This is the middle segment of a prosthetic finger that curls by links. Take the middle joint's axis as datum, X toward the tip and Z to the back. There a 7 mm barrel joins it to the first segment, whose knuckle is 11.8 mm wide and 7.8 mm in radius. A link 2.5 mm thick pulls with 4.9 kN on a 3 x 10 mm pin at (6.2, -8.5), and the barrel takes 6.9 kN. A return spring round that barrel straightens the finger: its front leg, 0.7 mm wide, bears on this segment behind the link's pin, 3.5 mm from the middle toward +Y. At X 28 a 4.5 mm barrel carries the tip, whose ears begin 3.95 mm from the middle; that joint takes 2 kN. A second link, also 2.5 mm thick, must pass through the segment, from the first segment at (6.05, -0.55) to a pin under the tip at (32.7, -6.5). The joints bend 97 and 67 degrees, and the finger must stop when straight. Keep it light, under 20 mm wide over the joint's heads, and proof against sweat. Yearly need: 400.

The pull of the link and the push of the barrel act only about 10 mm apart, so the metal between them decides the shape. Each outer ear, 5.9 mm in radius and 1.9 mm thick, is tied to its lug by a web. The ears bear 6,900 / (2 x 1.9 x 7) = 259 MPa, and the lugs, less the pin's lead-in, 4,900 / (3 x 7.05) = 232 MPa. Titanium grade 5 yields at 830 and keeps the weight down. The piece is milled from bar and anodised.

A flat face 4.46 mm ahead of the axis meets the first segment when the finger is straight.

The second link enters by a slot in the back, crosses a passage 3.4 mm wide, and leaves by a slot on the palm side. Its slots are 2.7 mm wide, which leaves 0.1 mm on each side. Round the end joint the same slot leaves two inner ears of 2.5 mm, more than the 2 kN there needs.

The part in FreeCAD (millimetres):

```python
"""Finger medial."""

import math
import FreeCAD as App
import Part
from FreeCAD import Vector

PIN_GRIP = 0.01
LEAD_IN = 0.25  # a pin's bore has a countersunk mouth
EAR_PLAY, DRUM_EDGE, DRUM_GAP = 0.1, 2.0, 0.25
SLOT_Y = 1.35
LINK_EYES = {1.5: 1.35, 2.5: 2.3, 3.0: 2.55}  # the radius of an eye round each size of pin
HOLLOW_R = 1.55


class FINGER_COIL:
    legs, rake = (3.3, 6.6), 14


class PIP:
    half, ear, ear_t, drum, belly, bore, stop = 7.9, 5.9, 1.9, 7.8, 5.95, 7.0, 4.44
    coil, eye, pin, lug = FINGER_COIL, (6.2, -8.5), (3.0, 10), 2.9


class DIP:
    half, ear, ear_t, drum, belly, bore, stop = 5.3, 5.7, 1.35, 5.5, 5.5, 4.5, 3.2
    way_in = 60


EAR_WEB, WEB_BACK = ((5.3, -4.3), 2.4), 3.2  # ties each ear of a middle joint to its lug: centre and radius, and where it begins
MEDIAL_LENGTH, MEDIAL_HOLLOW, RIB_Y, RIB = 28, 16.5, 0.9, ((9.5, -8.4), (17, -5.2), (9.5, -4.6))
MEDIAL_SKIN = ((2, 7.75, -6.6, 8.1, 2.9), (6, 7.6, -6.4, 7.7, 3.0), (11, 6.5, -5.9, 6.2, 2.8), (16, 5.5, -5.4, 5.35, 2.5),
               (22, 5.1, -5.3, 5.2, 2.4), (29, 5.15, -5.3, 5.35, 2.4))


def sin(degrees):
    return math.sin(math.radians(degrees))


def cos(degrees):
    return math.cos(math.radians(degrees))


def polar(radius, angle):
    return radius * cos(angle), radius * sin(angle)


def flexed(point, angle):
    """A point of the side view, turned toward the palm."""
    return point[0] * cos(angle) + point[1] * sin(angle), point[1] * cos(angle) - point[0] * sin(angle)


def plus(a, b):
    return a[0] + b[0], a[1] + b[1]


def at(point, y=0.0):
    """The place of a point of the side view."""
    return Vector(point[0], y, point[1])


def arc(centre, radius, start, sweep):
    """An arc of the side view."""
    return Part.Arc(*[at(plus(centre, polar(radius, start + sweep * k))) for k in (0, 0.5, 1)]).toShape()


def outline(*points):
    """A closed polygon in the side view."""
    return Part.makePolygon([at(p) for p in points + points[:1]])


def taper(a, ra, b, rb):
    """The outline of two circles and the tangents between them."""
    heading = math.degrees(math.atan2(b[1] - a[1], b[0] - a[0]))
    lean = math.degrees(math.acos((ra - rb) / math.dist(a, b)))
    a_left, a_right = [at(plus(a, polar(ra, heading + side))) for side in (lean, -lean)]
    b_left, b_right = [at(plus(b, polar(rb, heading + side))) for side in (lean, -lean)]
    return Part.Wire([
        arc(a, ra, heading + lean, 360 - 2 * lean),
        Part.makeLine(a_right, b_right),
        arc(b, rb, heading - lean, 2 * lean),
        Part.makeLine(b_left, a_left),
    ])


def prism(wire, y0, y1):
    """A solid with an outline of the side view, from y0 to y1."""
    return Part.Face(wire).translated(Vector(0, y0, 0)).extrude(Vector(0, y1 - y0, 0))


def slot(x, length, z0, z1):
    """A round-ended slot along X, centred on x, from z0 to z1."""
    x0, x1 = x - length / 2, x + length / 2
    a, b = x0 + SLOT_Y, x1 - SLOT_Y
    wire = Part.Wire([
        Part.makeLine(Vector(a, -SLOT_Y, z0), Vector(b, -SLOT_Y, z0)),
        Part.Arc(Vector(b, -SLOT_Y, z0), Vector(x1, 0, z0), Vector(b, SLOT_Y, z0)).toShape(),
        Part.makeLine(Vector(b, SLOT_Y, z0), Vector(a, SLOT_Y, z0)),
        Part.Arc(Vector(a, SLOT_Y, z0), Vector(x0, 0, z0), Vector(a, -SLOT_Y, z0)).toShape(),
    ])
    return Part.Face(wire).extrude(Vector(0, 0, z1 - z0))


def skin(rows):
    """A smooth body along X through superelliptic sections."""
    sections = []
    for x, half, low, high, fullness in rows:
        ring = [(cos(a), sin(a)) for a in range(-90, 270, 15)]
        scales = [(abs(c) ** fullness + abs(s) ** fullness) ** (-1 / fullness) for c, s in ring]
        points = [Vector(x, half * c * k, (low + high) / 2 + (high - low) / 2 * s * k) for (c, s), k in zip(ring, scales)]
        curve = Part.BSplineCurve()
        curve.interpolate(Points=points, PeriodicFlag=True, Parameters=[float(i) for i in range(len(points) + 1)])
        sections.append(Part.Wire([curve.toShape()]))
    return Part.makeLoft(sections, True, False, False, 8)


def drum(radius, half, edge, belly):
    """A knuckle about Y with round edges. Behind and on the palm side it reaches only as far as belly."""
    if belly < radius:
        wire = Part.Wire([
            arc((0, 0), radius, 0, 90),
            arc((0, radius - belly), belly, 90, 90),
            Part.makeLine(at((-belly, radius - belly)), at((-belly, 0))),
            arc((0, 0), belly, 180, 90),
            Part.makeLine(at((0, -belly)), at((radius - belly, -belly))),
            arc((radius - belly, 0), belly, 270, 90),
        ])
        knuckle = prism(wire, -half, half)
    else:
        knuckle = Part.makeCylinder(radius, 2 * half, Vector(0, -half, 0), Vector(0, 1, 0))
    rims = [e for e in knuckle.Edges if abs(abs(e.CenterOfMass.y) - half) < 1e-4]
    return knuckle.makeFillet(edge, rims)


def cross_hole(point, diameter):
    return Part.makeCylinder(diameter / 2, 30, at(point, -15), Vector(0, 1, 0))


def reamed(diameter):
    """The bore for a dowel. The thick ones take twice the interference."""
    return diameter - PIN_GRIP * (1 if diameter < 3 else 2)


def pin_bore(place, diameter, mouth):
    """The bore that holds a dowel put in from +Y, with a lead-in at its mouth. It goes right through."""
    grip = reamed(diameter) / 2
    section = ((0, -15), (grip, -15), (grip, mouth - LEAD_IN), (grip + LEAD_IN, mouth), (grip + LEAD_IN, 15), (0, 15), (0, -15))
    wire = Part.makePolygon([at(place) + Vector(r, y, 0) for r, y in section])
    return Part.Face(wire).revolve(at(place), Vector(0, 1, 0), 360)


def inner_half(hinge):
    return hinge.half - hinge.ear_t - EAR_PLAY


def close_knuckle(body, length, hinge, stop_x, scoop):
    """Ends the open part in the inner ears of a hinge: a drum, recesses for the outer ears, and a scoop on the palm side."""
    centre, inner = (length, 0), inner_half(hinge)
    beyond = ((stop_x, 12), (stop_x, 1), *scoop, (scoop[-1][0], -12), (12, -12), (12, 12))
    body = body.cut(prism(outline(*[plus(centre, p) for p in beyond]), -10, 10))
    recesses = (
        taper(centre, hinge.ear + DRUM_GAP, plus(centre, polar(6, -hinge.way_in)), hinge.ear + DRUM_GAP),
        taper(centre, hinge.ear + DRUM_GAP, (length + hinge.stop, hinge.ear - 0.5), 1.0),  # room for the fillet at the ear's root
    )
    body = body.cut([prism(wire, y0, y1) for wire in recesses for y0, y1 in ((-10, -inner), (inner, 10))])
    knuckle = drum(hinge.drum, inner, DRUM_EDGE, hinge.belly).translated(at(centre))
    body = body.fuse(knuckle).removeSplitter()
    return body.cut(cross_hole(centre, hinge.bore))


def open_knuckle(body, hinge, lug_foot, slot_roof):
    """Starts the open part with the outer ears of a hinge, and the lugs of the link's eye. The spring's front leg bears on a lug's back."""
    (diameter, length), back = hinge.pin, hinge.stop + 0.02
    inner = hinge.half - hinge.ear_t
    body = body.cut(Part.makeBox(10, 24, 24, Vector(back - 10, -12, -12)))

    heel = [flexed((back, z), hinge.coil.rake) for z in (-3, -hinge.coil.legs[1] - 0.3)]
    lugs = [
        prism(taper(hinge.eye, hinge.lug, lug_foot, 1.0), -length / 2, length / 2),
        prism(outline(*heel, plus(hinge.eye, polar(hinge.lug - 0.02, -135)), lug_foot), -length / 2, length / 2),
    ]
    body = body.multiFuse(lugs).removeSplitter()

    # The ears are joined by the web in front of WEB_BACK
    ears = prism(taper((0, 0), hinge.ear, *EAR_WEB), -hinge.half, hinge.half)
    ears = ears.cut(Part.makeBox(20, 2 * inner, 20, Vector(WEB_BACK - 20, -inner, -10)))
    body = body.fuse(ears).removeSplitter()

    body = body.cut(drum(hinge.drum + DRUM_GAP, inner, DRUM_EDGE + 0.05, hinge.belly + DRUM_GAP)).removeSplitter()
    body = body.cut(slot(0, 2 * (hinge.eye[0] + LINK_EYES[diameter] + 1.0), slot_roof - 9, slot_roof))
    body = body.cut(cross_hole((0, 0), hinge.bore))
    return body.cut(pin_bore(hinge.eye, diameter, length / 2))  # the pin is as long as the lugs are wide, and is pressed flush


segment = skin(MEDIAL_SKIN)
segment = close_knuckle(segment, MEDIAL_LENGTH, DIP, 0, scoop=((-4.4, -1.8), (-8.2, -5.8)))
segment = segment.fuse(prism(outline(*RIB), -RIB_Y, RIB_Y)).removeSplitter()
segment = open_knuckle(segment, PIP, lug_foot=(14.5, -1.0), slot_roof=-3.0)

# The second link's way: in at the back, through the middle, out on the palm side
hollow = Part.makeBox(MEDIAL_HOLLOW, 3.4, 7.7, Vector(0, -3.4 / 2, -0.85 - 7.7 / 2))
hollow = hollow.makeFillet(HOLLOW_R, [e for e in hollow.Edges if e.BoundBox.XLength > 10])
segment = segment.cut(hollow)
segment = segment.cut(slot(7.2, 11.4, 2, 9))
segment = segment.cut(slot(MEDIAL_LENGTH, 25.4, 3.05 - 10, 3.05))

result = segment
Part.show(result)
```
